- Needed: 1,500 a year. The piece ties a rack's two side walls together and houses two folding handles.
- Datum, mm: centre of the piece, x across the rack, z 0 at the walls' top edges. Another rack may stand at z 0; the top frame lies at z -24.
- Walls: faces at x ±99.2. In each, M4 screws at y ±30 reach 8.7 past the face; 3 x 10 dowels at y ±36 stand 4 into the wall. All at z -6.
- Handles: 6 thick, 96 wide, 81 between legs, reaching 55 outward from their pins. The opening between the legs keeps its full width to 33 from the pins. Folded, the grip's lower outer edge has a 3 x 3 bevel. Heels are R3. Pins are 3 x 20, along y, at x ±13, z -3.5, with outer ends at y ±51.
- Handles fold flat below z 0, and a fingertip must get under each outer edge.
- Load: 40 N upward on either handle.
- Cleanroom air, neutral washing, 80 °C oven.

The handles need long channels for their legs and solid metal for pins and screws. An extruded 6063-T6 tray gives both: 11 thick, 7 deep, with 5 mm rims and two beams 20 wide. At 1,500 a year, this saves milling the channels from solid. The tray is sawn and faced to 198.4.

Two bays, 31.2 long and 6.5 deep, are milled across the beams. Each folded grip rests on a bay floor, 0.5 below the top, with 9.2 mm beyond it for a fingertip. The remaining beams form pivot blocks in the middle and screw bosses at the ends.

Each handle pin spans the 9 mm channel between rim and block, held at both ends. The bays are the weakest section: about 1,330 N·mm on 333 mm³ gives 4 MPa. M4 threads are 13 deep. Dowel and pin holes are 2.98, for a press fit.

The part in CadQuery (millimetres):

```python
"""Top plate."""

from math import radians, tan
import cadquery as cq

FRAME_FLATS = 212
SLOT_DEPTH = 7.8
SLOT_SPAN = FRAME_FLATS + 2
INSIDE = SLOT_SPAN - 2 * SLOT_DEPTH
M4 = 4
M4_DEPTH = 13
HOME_GAP = 0.2  # pressed home, each stops where the reamed hole ends
DOWEL_L = 10
DOWEL_PROUD = 4
DOWEL_YS = (-36, 36)
DOWEL_HOLE, DOWEL_HOLE_DEPTH = 2.98, DOWEL_L - DOWEL_PROUD + HOME_GAP  # press fit in the top plate
TOP_L = 108
TOP_T = 11
RECESS = 7
RIM = 5
BEAM_Y, BEAM_W, CHANNEL_R, BLOCK_L, BOSS_L = 30, 20, 0.5, 92, 22
TOP_SCREW_YS, TOP_SCREW_DROP = (-BEAM_Y, BEAM_Y), 6
BEAM_IN, BEAM_OUT, RIM_IN = BEAM_Y - BEAM_W / 2, BEAM_Y + BEAM_W / 2, TOP_L / 2 - RIM
CHANNELS = [(-RIM_IN, -BEAM_OUT), (-BEAM_IN, BEAM_IN), (BEAM_OUT, RIM_IN)]
BAY_L = (INSIDE - BLOCK_L) / 2 - BOSS_L
HANDLE_W = 96
HANDLE_T = 6
PIVOT_X = 13
PIVOT_DROP = RECESS / 2
AXLE_L = 20
AXLE_SUNK = 3
AXLE_HOLE_DEPTH = AXLE_SUNK + AXLE_L + HOME_GAP
BAY_DEPTH = PIVOT_DROP + HANDLE_T / 2  # the folded grip rests on the bay's floor
SIDES = (-1, 1)


def drill_point(d):
    return d / 2 / tan(radians(59))


def blind_hole(d, depth):
    """What a twist drill takes out, from the origin down."""
    return (
        cq.Workplane("XZ")
        .polyline([(0, 0), (0, -depth - drill_point(d)), (d / 2, -depth), (d / 2, 0)])
        .close()
        .revolve(360, (0, 0, 0), (0, 1, 0))
    )


tapped, dowel_hole = blind_hole(M4, M4_DEPTH), blind_hole(DOWEL_HOLE, DOWEL_HOLE_DEPTH)
axle_hole = blind_hole(DOWEL_HOLE, AXLE_HOLE_DEPTH)

plate = cq.Workplane("XY").box(INSIDE, TOP_L, TOP_T).translate((0, 0, -TOP_T / 2))
for y0, y1 in CHANNELS:
    channel = cq.Workplane("XY").box(INSIDE, y1 - y0, 2 * RECESS).edges("|X").fillet(CHANNEL_R)
    plate = plate.cut(channel.translate((0, (y0 + y1) / 2, 0)))

bays = cq.Workplane("XY").rarray(BLOCK_L + BAY_L, 1, 2, 1).rect(BAY_L, HANDLE_W).extrude(-BAY_DEPTH)
plate = plate.cut(bays)

for s in SIDES:
    for hole, ys in ((tapped, TOP_SCREW_YS), (dowel_hole, DOWEL_YS)):
        end_hole = hole.rotate((0, 0, 0), (0, 1, 0), s * 90)
        for y in ys:
            plate = plate.cut(end_hole.translate((s * INSIDE / 2, y, -TOP_SCREW_DROP)))
    side_hole = axle_hole.rotate((0, 0, 0), (1, 0, 0), -s * 90)
    for x in (-PIVOT_X, PIVOT_X):
        plate = plate.cut(side_hole.translate((x, s * TOP_L / 2, -PIVOT_DROP)))

result = plate
```
